A slide's carriage runs on chromed 5/8 in rods, and this bush is the bearing between them. It goes into a 19.05 mm bore in aluminium from the carriage's end face. The bore's mouth is recessed to 20.64 mm, 5 mm deep, and a 3.2 mm thick wiper must fit in that recess outside the bush. The recess floor is 34.7 mm from the carriage's middle, and grease enters the bore up to 10 mm from the middle. The steady load is up to 83 N at 400 mm/s, in dusty air with grease renewed between hires. Production takes 4,000 a year.

Phosphor bronze suits a greased, chromed rod that sees some dust. A length of 20 mm gives 83 / (20 x 15.9) = 0.26 MPa, and leaves the bush's inner end 14.7 mm from the carriage's middle, clear of the grease inlet.

The outside is 19.10 mm, a 0.05 mm press fit in the seat. Pressing closes the bore by about 0.02 mm, so I turn it to 15.925 mm for 15.905 mm when fitted. Bore and press diameter are turned in one chucking to keep them concentric, since two bushes share each rod.

A 20.4 x 1.5 mm flange stops on the recess floor and sets the depth. It leaves 3.5 mm for the 3.2 mm wiper. The inner end has a 0.5 mm lead for pressing, and both bore edges are broken by 0.3 mm.

CAD program (FreeCAD, mm):

```python
"""Guide bush. The flange lies below z = 0."""

import FreeCAD as App
import Part
from FreeCAD import Vector

INCH = 25.4
LEAD = 0.5  # lead-in chamfer
BREAK = 0.3  # broken edge
ROD_FIT = 5 / 8 * INCH  # the rod's nominal diameter
BUSH_SEAT = 0.75 * INCH
BUSH_L, BUSH_FLANGE_D, BUSH_FLANGE_T, BUSH_TIGHT = 20, 20.4, 1.5, 0.05
BUSH_BORE = ROD_FIT + 0.05  # it closes by 0.02 when it is pressed in


def rims(piece, d, *heights):
    """The round edges of diameter d at those heights."""
    return [
        e for e in piece.Edges
        if isinstance(e.Curve, Part.Circle)
        and abs(2 * e.Curve.Radius - d) < 1e-4
        and any(abs(e.Curve.Center.z - z) < 1e-4 for z in heights)
    ]


base = Vector(0, 0, -BUSH_FLANGE_T)
bush = Part.makeCylinder((BUSH_SEAT + BUSH_TIGHT) / 2, BUSH_L)
bush = bush.fuse(Part.makeCylinder(BUSH_FLANGE_D / 2, BUSH_FLANGE_T, base))
bush = bush.cut(Part.makeCylinder(BUSH_BORE / 2, BUSH_FLANGE_T + BUSH_L, base)).removeSplitter()
bush = bush.makeChamfer(LEAD, rims(bush, BUSH_SEAT + BUSH_TIGHT, BUSH_L))
bush = bush.makeChamfer(BREAK, rims(bush, BUSH_BORE, -BUSH_FLANGE_T, BUSH_L))

result = bush
Part.show(result)
```
